A gearmotor hangs on a plate under a sheet-metal body, and its pinion drives a gear in that body. Four spacers carry the plate. Two of them, described here, must also fix its position, since the gear centres depend on it.

- Faces to be held apart: 43.5 mm.
- Upper sheet 3.42 mm thick, lower plate 4.76 mm; both have reamed 9 mm holes for locating.
- Hole centres from the gear's axis: (-124, -50) and (-55, 65) mm.
- The gear is 148 mm across its tips and turns between the two faces.
- Flanged M6 x 12 screws come from above and below.
- Sideways load: about 900 N for the pair if the table is forced against its brake.
- 2,000 a year, greasy surroundings.

Both ends have to locate as well as clamp. Each has a spigot of 8.96 mm for the 9 mm hole, which leaves 0.04 mm of play. It is 3 mm long, shorter than the thinner sheet, so the screw's flange grips the sheet and not the spigot.

Between the shoulders the post is 12.7 mm bright bar, 43.5 mm long. The nearer post's centre is 85.1 mm from the gear's axis; with the gear's 74 mm tip radius and the post's 6.35 mm, nearly 5 mm stays free.

If these two take the whole load, each has 450 N. Clamped square at both ends, it bends with 450 x 21.75 = 9.8 N m, about 50 MPa around the threaded hole.

Free-cutting steel turns quickly and taps cleanly. Each end has an M6 thread 13 mm deep, and the two holes don't meet.

CAD program (FreeCAD, mm):

```python
"""Pilot post."""

from math import radians, tan
import FreeCAD as App
import Part
from FreeCAD import Vector

FINE_EDGE = 0.3  # chamfer on all outer corners of this post
PITCH = {3: 0.5, 4: 0.7, 5: 0.8, 6: 1, 8: 1.25}  # ISO coarse threads
PILOT_PLAY = 0.04  # comes off a spigot that locates in an H7 hole
POST_D, POST_LENGTH = 12.7, 43.5
POST_SPIGOT = (9, 3)  # on both ends of the pilot posts, which set the centre distance
UP = Vector(0, 0, 1)
DOWN = Vector(0, 0, -1)


def turned(points):
    """A turned piece from the radius and height of each corner of its half section."""
    wire = Part.makePolygon([Vector(r, 0, z) for r, z in points + points[:1]])
    return Part.Face(wire).revolve(Vector(0, 0, 0), UP, 360)


def tapped(at, along, m, deep):
    """A blind tapped hole, drilled three pitches deeper than its thread."""
    r = round(m - PITCH[m] + 0.01, 1) / 2
    depth = deep + 3 * PITCH[m]
    hole = turned([
        (0, 0),
        (m / 2, 0),
        (m / 2, -deep),
        (r, -deep),
        (r, -depth),
        (0, -depth - r * tan(radians(31))),
    ])
    hole.Placement = App.Placement(at, App.Rotation(DOWN, along))
    return hole


post_r = POST_D / 2
spigot_r = (POST_SPIGOT[0] - PILOT_PLAY) / 2
bottom, top = -POST_SPIGOT[1], POST_LENGTH + POST_SPIGOT[1]

post = turned([
    (0, bottom),
    (spigot_r - FINE_EDGE, bottom),
    (spigot_r, bottom + FINE_EDGE),
    (spigot_r, 0),
    (post_r - FINE_EDGE, 0),
    (post_r, FINE_EDGE),
    (post_r, POST_LENGTH - FINE_EDGE),
    (post_r - FINE_EDGE, POST_LENGTH),
    (spigot_r, POST_LENGTH),
    (spigot_r, top - FINE_EDGE),
    (spigot_r - FINE_EDGE, top),
    (0, top),
])
post = post.cut(tapped(Vector(0, 0, bottom), UP, 6, 13))
post = post.cut(tapped(Vector(0, 0, top), DOWN, 6, 13))

result = post
Part.show(result)
```
